Design the fitting that passes water through the front plate of an underwater glider to its buoyancy engine.

- The plate is 6 mm thick, with a 10.2 mm hole on the axis. Its inner face has a seat 14 across and 1.15 deep for a 10 x 1.5 O-ring.
- Inside, a braided hose of 6 mm bore and 12 outside runs straight back along the axis, held by an ear clip 4 mm wide.
- The hose is crimped on at the bench, so the fitting goes through the plate from the dry side with the hose already on it.
- It is tightened from outside, where only the plate's outer face can be reached. A standard M10 nut, 16 across flats and 5 high, is available.
- From 15 mm inside the plate, a bore of 30 mm surrounds hose and fitting.
- Flow is 7.4 mL/s either way at 1.3 bar, in fresh or sea water.
- Ten a year.

Because the hose is crimped first, head and barb lie inside and the nut outside. The part is turned from 17 mm hexagon bar in 316, which stands sea water.

The head is 4 mm thick and covers the 14 mm seat all round. It squeezes the 1.5 cord into 1.15, or 23%. The M10 shank is 14 long: 6 for the plate, 5 for the nut and 3 to spare.

With the plate in place nobody can hold the head, so the outer end has a broached socket for a 5 mm hexagon key, 5 deep. A round pilot 7 deep gives the broach room to end. The key stops the fitting, and with it the hose, from turning while the nut is tightened.

The barb is 15 long, with a 6 mm root and a 7 mm ridge for the hose, and leaves a plain length for the clip. A 4 mm bore runs through, where 7.4 mL/s flows at 0.6 m/s.

CAD program (CadQuery, mm):

```python
"""Water port. An M10 feed-through with its head and barb inside the hull; z = 0 is the underside of its head."""

import math

import cadquery as cq

PORT_AF = 17
PORT_HEAD = 4
PORT_SHANK = 14
WATER_BORE = 4
PORT_KEY, PORT_KEY_PLAY, PORT_KEY_DEPTH, PORT_KEY_PILOT = 5, 0.1, 5, 7  # a hexagon key holds it while its nut is tightened
BARB_D, BARB_RIDGE_D, BARB_LENGTH = 6, 7, 15  # for 6 mm hose


def barb(root, way):
    """Radius and z of a hose barb, from its root to its tip."""
    r, ridge = BARB_D / 2, BARB_RIDGE_D / 2
    return [(r, root), (r, root + way * (BARB_LENGTH - 6)), (ridge, root + way * (BARB_LENGTH - 4.5)), (r - 0.5, root + way * BARB_LENGTH)]


def hexagon(af, z, height):
    r = af / math.sqrt(3)
    corners = [(r * math.cos(math.radians(a)), r * math.sin(math.radians(a))) for a in range(0, 360, 60)]
    return cq.Workplane("XY", origin=(0, 0, z)).polyline(corners).close().extrude(height)


body = (
    cq.Workplane("XZ")
    .polyline([(0, -PORT_SHANK), (4, -PORT_SHANK), (5, 1 - PORT_SHANK), (5, PORT_HEAD), *barb(PORT_HEAD, 1), (0, PORT_HEAD + BARB_LENGTH)])
    .close()
    .revolve(360, (0, 0), (0, 1))
)

shank_end = cq.Workplane("XY", origin=(0, 0, -PORT_SHANK))
bore = shank_end.circle(WATER_BORE / 2).extrude(PORT_HEAD + PORT_SHANK + BARB_LENGTH)
pilot = shank_end.circle(PORT_KEY / 2).extrude(PORT_KEY_PILOT)

port = (
    hexagon(PORT_AF, 0, PORT_HEAD)
    .union(body)
    .cut(bore)
    .cut(pilot)
    .cut(hexagon(PORT_KEY + PORT_KEY_PLAY, -PORT_SHANK, PORT_KEY_DEPTH))
)

result = port
```
